This plate is the floor of a potted 1,000 V coil and locates the rotor's nest. Zero is the bore axis at the floor; y runs to the rear.

**Above**
- Sleeve: 160 outside, its end bored to 152 and standing at -2.
- Bore liner in its wrap, 23.9 outside, ending at -12.
- Terminals at ±27, -58: 18 mm, stepped to 16 at the floor.
- Water headers at 50, 40 and 60, 20: 18 mm, stepped to 16 at -2. They are brazed together, so their spacing varies.
- Epoxy is poured in; no leaks. Epoxy paste first seals the sleeve's foot and the holes.

**Below**
- Legs at ±85, ±45 with spigots 15.9 x 2. M6 rods through them clamp with 3.3 kN each.
- Nest: 16.3 mm stem, M4 screws at ±18, 0. Play here uses up a 0.5 mm location limit.
- Hose fittings seat at -16, bus bars at -18.

Coils reach an estimated 87 °C, or 131 °C without water. 40 a year.

Live terminals pass through this plate and rods squeeze it, so it is G10 glass-epoxy, milled from both sides. It is 200 x 170 x 15 mm, so terminals and headers still project below for their connections.

The legs push up 18 mm outside the sleeve's wall. Counting only 60 mm of width, and the 13 mm left under the sleeve's groove, that bends it with 3,300 x 18 / (60 x 13² / 6) = 35 MPa, low for G10.

Close seats keep the nest in place: 16 mm for the leg spigots and 16.4 for the stem, each with 0.05 mm of radial play. The sleeve is centred by its bored end on a 151.8 mm land.

A 24 mm bore, 12 deep, receives the wrap and leaves a 3 mm ledge on which the liner stands. The headers' holes are 16.3 mm and their recesses 18.6, which leaves at least 0.15 mm a side for brazing errors.

The nest's M4 holes stop 3 mm below the floor, so no resin escapes through them.

CAD program (build123d, mm):

```python
"""Lower end plate."""

from math import asin, cos, degrees, radians
from build123d import *

CORE = {4: 3.3, 5: 4.2, 6: 5, 8: 6.8, 10: 8.5}  # tap drills
CLEAR = {4: 4.5, 5: 5.5, 6: 6.6, 8: 9, 10: 11}  # clearance holes
RUN_OUT = 2.5  # drilled beyond a blind thread
EDGE = 0.5  # the legs' seats are this much deeper than their spigots
PLAY = 0.1  # in close seats
ROOM = 0.6  # in the recesses of the brazed headers
SEAT = 2  # depth of the headers' and sleeve's seats, and length of the legs' spigots
SOCKET_PITCH = 54
LEG_SEAT = 16
ROD_X = 85
ROD_Y = 45
END_W = 200
END_D = 170
END_T = 15
END_R = 15
END_TAP = 9.5
LEDGE = 3
SLEEVE_D = 160
SLEEVE_SEAT = 152
SLEEVE_GROOVE = (SLEEVE_SEAT - 2 * PLAY, SLEEVE_D + 2)  # it centres the sleeve by its bored seat
WRAP_SEAT = 24
LOOP_OUTER = 40
LOOP_INNER = 20
HEADERS = [(50, LOOP_OUTER), (60, LOOP_INNER)]
HEADER_D = 18
TERMINAL_R = 64
STUB_HOLE = 16.3
NEST_SCREW_X = 18
NEST_STEM = 16.3
FAN = degrees(asin(SOCKET_PITCH / 2 / TERMINAL_R))  # half the angle between the terminals, which stand 54 mm apart
TERMINALS = [(side * SOCKET_PITCH / 2, -TERMINAL_R * cos(radians(FAN))) for side in (-1, 1)]
UP = (Align.CENTER, Align.CENTER, Align.MIN)
FLIP = Rot(180, 0, 0)


def corners(x, y):
    return [(-x, -y), (x, -y), (x, y), (-x, y)]


RODS = corners(ROD_X, ROD_Y)
NEST_SCREWS = [(-NEST_SCREW_X, 0), (NEST_SCREW_X, 0)]


def drill(places, d):
    with Locations(*places):
        Hole(d / 2)


def tap_blind(places, d, depth, run_out=RUN_OUT):
    with Locations(*places):
        Hole(d / 2, depth)
        Hole(CORE[d] / 2, depth + run_out)


def ring(bore, outside, height):
    with BuildPart() as part:
        Cylinder(outside / 2, height, align=UP)
        Hole(bore / 2)
    return part.part


def slab(size, radius, low, high):
    with BuildPart() as part:
        with BuildSketch(Plane.XY.offset(low)):
            RectangleRounded(*size, radius)
        extrude(amount=high - low)
    return part.part


def end_plate(groove_z):
    with BuildPart() as part:
        add(slab((END_W, END_D), END_R, -END_T, 0))
        add(Pos(Z=groove_z) * ring(*SLEEVE_GROOVE, SEAT), mode=Mode.SUBTRACT)
        drill(RODS, CLEAR[6])
    return part.part


with BuildPart() as part:
    add(end_plate(-SEAT))
    CounterBoreHole((NEST_STEM + PLAY) / 2, WRAP_SEAT / 2, END_T - LEDGE)
    drill(TERMINALS, STUB_HOLE)
    with Locations(*HEADERS):
        CounterBoreHole(STUB_HOLE / 2, (HEADER_D + ROOM) / 2, SEAT)
    with Locations(*[Pos(*at, -END_T) * FLIP for at in RODS]):
        Hole(LEG_SEAT / 2, SEAT + EDGE)
    tap_blind([Pos(*at, -END_T) * FLIP for at in NEST_SCREWS], 4, END_TAP)

result = part.part
```
